- Body of one digit's screw drive in a prosthetic hand; 500 a year.
- Datum: knuckle axis; x forward, y toward the palm.
- Motor: 13 mm, front face at x = −35, cross hole for a 2.02 mm pin at (−38.5, −4.5). It must not rock.
- Sliding nut: 6.94 mm piston, 8 mm long, 18.2 mm stroke, its 2.5 mm fin standing 11.8 mm toward the palm.
- Thrust cup: 4.03 mm body, 6 mm flange with its front at x = −7.7; takes 490 N forward.
- Knuckle bush: 4.03 × 7 mm, between finger cheeks 7.2 mm apart.
- A 1.5 mm link on a 2.02 mm fixed pin at (5.9, −3.7).
- Carrier: an 11.1 mm notch below the drive, its floor at y = −7.5, with M2 screws at x = −16 and −29 that reach 3.5 mm in.
- Neighbouring drives lie 18.5 mm apart at the motor; covers allow 12 mm toward the palm.

The 490 N runs from the cup to the knuckle, so both sit in one block of 7075 and no joint lies between them. On the cup's flange it makes 490 / 15.7 mm² = 31 MPa.

The motor seat, the nut's 7 mm bore and the cup's 4 mm seat are cut from the rear on one axis, which keeps the screw in line. The widths step with the neighbours: 15 mm round the motor, 11 mm at the guide for the notch, 7 mm at the knuckle.

One 2.6 mm slot guides the fin and runs on through the rear. There it splits the motor seat, and two M2 screws through the ears close it on the motor. The clamp only stops rocking; the cross pin keeps the motor from turning and takes the screw's rearward thrust, which comes when the digit's back is pushed. The forward thrust goes into the cup.

Below the nut 4 mm of metal remains, so the carrier's screws end 0.5 mm short of the bore. A 1.7 mm slot in the nose holds the link. Anodising protects the guide from wear.

The model, in build123d:

```python
"""Actuator housing. Carries the knuckle, guides the lead nut, and holds the motor by a cross pin and a clamp across the nut's slot."""

from build123d import *

CLEAR = {2: 2.2, 2.5: 2.7, 3: 3.4}
LINK_PIN_TIGHT = 2
LEAD_IN, EDGE = 0.5, 0.3
MOTOR_D = 13
MOTOR_FACE = -35
MOTOR_GAP, MOTOR_PIN = 0.2, (-38.5, -4.5)  # a cross pin locks the gearhead's steel flange in the housing; the clamp only keeps it from rocking
NUT_BORE = 7
NUT_BORE_END = -7.7
CUP_SEAT_END = -3.6
FIN_SLOT = 2.6
HOUSING_BACK, HOUSING_TOP, HOUSING_REAR = -7.5, 5, -44
GUIDE_FRONT, CLAMP_FRONT, EAR_FOOT, EAR_TOP = -7, -33.5, 6.6, 11
KNUCKLE_WIDTH, GUIDE_WIDTH, CLAMP_WIDTH, EAR_WIDTH = 7, 11, 15, 9
HOUSING_SIDE = [(HOUSING_REAR, HOUSING_BACK), (9, HOUSING_BACK, 3.5), (9, -2.2, 3), (2.5, HOUSING_TOP, 4), (CLAMP_FRONT, HOUSING_TOP, 2.2),
                (CLAMP_FRONT, EAR_TOP, 2), (HOUSING_REAR, EAR_TOP, 2)]
CLAMP_SCREWS = [(-41.2, 8.8), (-36.7, 8.8)]
HOUSING_SCREWS = (-16, -29)
BUSH_D = 4
LINK_SLOT, LINK_SLOT_FLOOR = 1.7, 2.7
ANCHOR, ANCHOR_ANGLE = 7, -32  # the coupling link's pin on the housing
DOWN = (Align.CENTER, Align.CENTER, Align.MAX)
FAR = 150  # past everything that is cut


def polar(radius, angle):
    return Vector(radius, 0).rotate(Axis.Z, angle)


def facing(origin, way):
    """A place whose z points along way."""
    return Location(Plane(origin, z_dir=way))


ANCHOR_PIN = polar(ANCHOR, ANCHOR_ANGLE)


def outline(corners, plane=Plane.XY):
    """A polygon on a plane; a corner with a third number is rounded to that radius."""
    with BuildSketch(mode=Mode.PRIVATE) as sketch:
        Polygon(*[corner[:2] for corner in corners], align=None)
        for x, y, radius in (corner for corner in corners if len(corner) == 3):
            fillet(sketch.vertices().sort_by_distance((x, y, 0))[0], radius)
    face = sketch.sketch.face()
    return plane * (face if face.normal_at().Z > 0 else -face)


def slab(corners, width, mode=Mode.ADD):
    """A side outline, extruded equally to both sides."""
    extrude(outline(corners, Plane.XY.offset(-width / 2)), width, mode=mode)


def block(xs, ys, zs, mode=Mode.ADD, at=Location()):
    """A box between limits."""
    with Locations(at * Pos(*(sum(span) / 2 for span in (xs, ys, zs)))):
        Box(*(abs(span[1] - span[0]) for span in (xs, ys, zs)), mode=mode)


def across(width):
    return -width / 2, width / 2


def rod(place, diameter, start, end, mode=Mode.ADD):
    """A cylinder along the z of a place."""
    with Locations(place * Pos(0, 0, (start + end) / 2)):
        Cylinder(diameter / 2, abs(end - start), mode=mode)


def drill(place, diameter, depth):
    rod(place, diameter, -depth, 0, Mode.SUBTRACT)


def through(point, diameter):
    rod(Pos(Vector(point)), diameter, -FAR, FAR, Mode.SUBTRACT)


def mouth(place, diameter):
    """The lead-in of a hole that runs into a place against its z."""
    with Locations(place):
        Cone(diameter / 2 - EDGE, diameter / 2 + EDGE, 2 * EDGE, align=DOWN, mode=Mode.SUBTRACT)


def pin_hole(point, diameter, face):
    """A reamed hole along z, with a lead-in on the face that its pin or bush goes in by."""
    through(point, diameter)
    mouth(facing(Vector(point) + (0, 0, face), (0, 0, face)), diameter)


rear = facing((HOUSING_REAR, 0, 0), (-1, 0, 0))
with BuildPart() as housing:
    slab(HOUSING_SIDE, CLAMP_WIDTH)
    for side in (-1, 1):
        block((CLAMP_FRONT, FAR), across(FAR), (side * GUIDE_WIDTH / 2, side * FAR), Mode.SUBTRACT)
        block((GUIDE_FRONT, FAR), across(FAR), (side * KNUCKLE_WIDTH / 2, side * FAR), Mode.SUBTRACT)
        block(across(FAR), (EAR_FOOT, FAR), (side * EAR_WIDTH / 2, side * FAR), Mode.SUBTRACT)
    for diameter, start, end in ((MOTOR_D, HOUSING_REAR, MOTOR_FACE + MOTOR_GAP), (NUT_BORE, MOTOR_FACE + MOTOR_GAP, NUT_BORE_END)):
        drill(rear, diameter, end - HOUSING_REAR)
        mouth(facing((start, 0, 0), (-1, 0, 0)), diameter)
    drill(rear, BUSH_D, CUP_SEAT_END - HOUSING_REAR)
    with BuildSketch(Plane.XZ.offset(LEAD_IN - NUT_BORE / 2)):
        with Locations((GUIDE_FRONT - FAR / 2, 0)):
            SlotOverall(FAR, FIN_SLOT)
    extrude(amount=-FAR, mode=Mode.SUBTRACT)
    block((LINK_SLOT_FLOOR, FAR), across(FAR), across(LINK_SLOT), Mode.SUBTRACT)
    pin_hole((0, 0), BUSH_D, KNUCKLE_WIDTH / 2)
    pin_hole(ANCHOR_PIN, LINK_PIN_TIGHT, KNUCKLE_WIDTH / 2)
    pin_hole(MOTOR_PIN, LINK_PIN_TIGHT, CLAMP_WIDTH / 2)
    for screw in CLAMP_SCREWS:
        through(screw, 2)
        rod(Pos(*screw), CLEAR[2], -FAR, 0, Mode.SUBTRACT)
    for x in HOUSING_SCREWS:
        drill(facing((x, HOUSING_BACK, 0), (0, -1, 0)), 2, -HOUSING_BACK)

result = housing.part
```
